- Job: one of two side members that carry a fan's motor and wheel behind its mounting plate, clear of the air leaving the wheel.
- Datum: fan axis, with z = 0 on the mounting plate's motor side; y is vertical.
- Feet: two pads 4 mm thick at x = 176.5, y = ±176.5, each with a 12 mm spigot pointing along +z.
- Motor plate: back face at z = 290. Its edge at x = 132.5 is straight for y = ±91.5. Bolt washers on it reach x = 114.
- Wheel: turns within radius 198, from z = 45 to 206.
- Load: 100 N downward at the motor plate, and half of a 7.2 N·m reaction torque.
- Indoor air, -20 to 60 °C.
- 6,000 a year.

The member has to get from the feet round the wheel to the motor plate, so one bent tube does it without joints. I use S235 tube, which welds well to feet and plate.

- Section: 18 x 2.5 mm. Its 13 mm bore takes the 12 mm spigots. With 50 N on each leg as a free cantilever, the stress at the foot is 50 x 295 / 417 = 35 MPa.
- Path: each leg rises from its foot, leaning in slightly, turns nearly 90° behind the wheel, then bends 23° to run along the motor plate's edge. The legs stay about 36 mm off the wheel. They are not clear of its air, though: that leaves all round, so any member from mounting plate to motor must cross it. The two legs take up 36 mm of a circle about 1,500 mm round, and only the run behind the wheel is out of the stream. No other shape of leg cures this, so the job's need for a member clear of that air is missed, and the lead engineer has to choose: either the buyer is asked to accept legs in the stream, or the motor is held from behind instead of from the mounting plate, which does away with this member but needs a support behind the fan. I'd ask the buyer first, as the four legs of both members take up less than 5% of the way round. The model below is drawn for that choice.
- Weld: about 144 mm of straight tube lies on the plate with its line of contact right at the edge, where a torch reaches it from outside.
- Bending: all four bends have a 50 mm centreline radius, so one die makes them. The shortest straight between bends is 32 mm, for the clamp.

CAD program (build123d, mm):

```python
"""Hoop."""

from build123d import *

TUBE_D, TUBE_WALL, TUBE_BEND = 18, 2.5, 50
FOOT, KNEE, SHOULDER = 176.5, (167.5, 165), 82
FOOT_T = 4
MOTOR_Z = 285
MOTOR_PLATE = 265
MOTOR_PLATE_T = 5
HOOP_Z = MOTOR_Z + MOTOR_PLATE_T + TUBE_D / 2
HALF_HOOP = [(FOOT, FOOT, FOOT_T + 0.45), (*KNEE, HOOP_Z), (MOTOR_PLATE / 2, SHOULDER, HOOP_Z)]
HOOP = HALF_HOOP + [(x, -y, z) for x, y, z in reversed(HALF_HOOP)]

with BuildPart() as p:
    with BuildLine() as path:
        FilletPolyline(HOOP, radius=TUBE_BEND)
    with BuildSketch(Plane(HOOP[0], z_dir=Vector(HOOP[1]) - Vector(HOOP[0]))):
        Circle(TUBE_D / 2)
        Circle(TUBE_D / 2 - TUBE_WALL, mode=Mode.SUBTRACT)
    sweep(path=path.wire())

result = p.part
```
